We're after the plate that lets the beam into a 10 mm sample cell. An identical one lets it out, which makes 6,000 a year.

It closes the front of a quartz glass core that is 12.5 mm wide, 45 mm tall and 10 mm deep. Measured from the core's underside, a centred slot 4 mm wide runs from 2.5 to 39.8 mm, then widens to 10 mm at the top. The plate must seal against the core all along both sides and the floor. A block 12.5 mm square stands on the core and both plates at 45 mm.

The finished cell slides into a pocket 12.65 mm wide and up to 40 mm deep and should keep at least 0.1 mm free. A spring there may press on the plate with 10 N, spread over 10 mm of height. Light down to 220 nm has to pass. Acetone, acids and 121 °C steam are normal.

Light at 220 nm rules out ordinary glass, and acetone rules out the clear plastics used for cheap cells. UV-grade quartz glass passes the light and expands with the core.

The pocket leaves (12.65 − 0.1 − 10) / 2 = 1.275 mm for each plate. I take 1.25 mm, which makes the cell 12.5 mm deep, flush with the block. Over the 4 mm slot the spring causes 10 × 4 / 4 = 10 N mm of bending. With a section modulus of 10 × 1.25² / 6 = 2.6 mm³ the stress is 3.8 MPa, low for quartz.

The plate covers the core's full 12.5 x 45 mm, so it has 4.25 mm of joint face on each side of the slot, narrowing to 1.25 mm at the top. It is diced from sheet, and both faces are lapped and polished while it is still a loose flat plate.

The edges of the outer face and the four corners are broken by 0.2 mm against chipping. The inner face's edges stay sharp between the corners, so the joint runs right out to the core's sides.

The model, in CadQuery:

```python
"""Window. Polished plate, lying on its inner face, whose edges stay sharp and flush with the core's sides."""

import cadquery as cq

SIDE = 12.5
HEIGHT = 45
LIGHT_PATH = 10
EDGE_BREAK = 0.2
WINDOW_T = (SIDE - LIGHT_PATH) / 2
LYING = (True, False, False)

window = (
    cq.Workplane("XY")
    .box(SIDE, HEIGHT, WINDOW_T, centered=LYING)
    .edges("|Z or >Z")
    .chamfer(EDGE_BREAK)
)

result = window
```
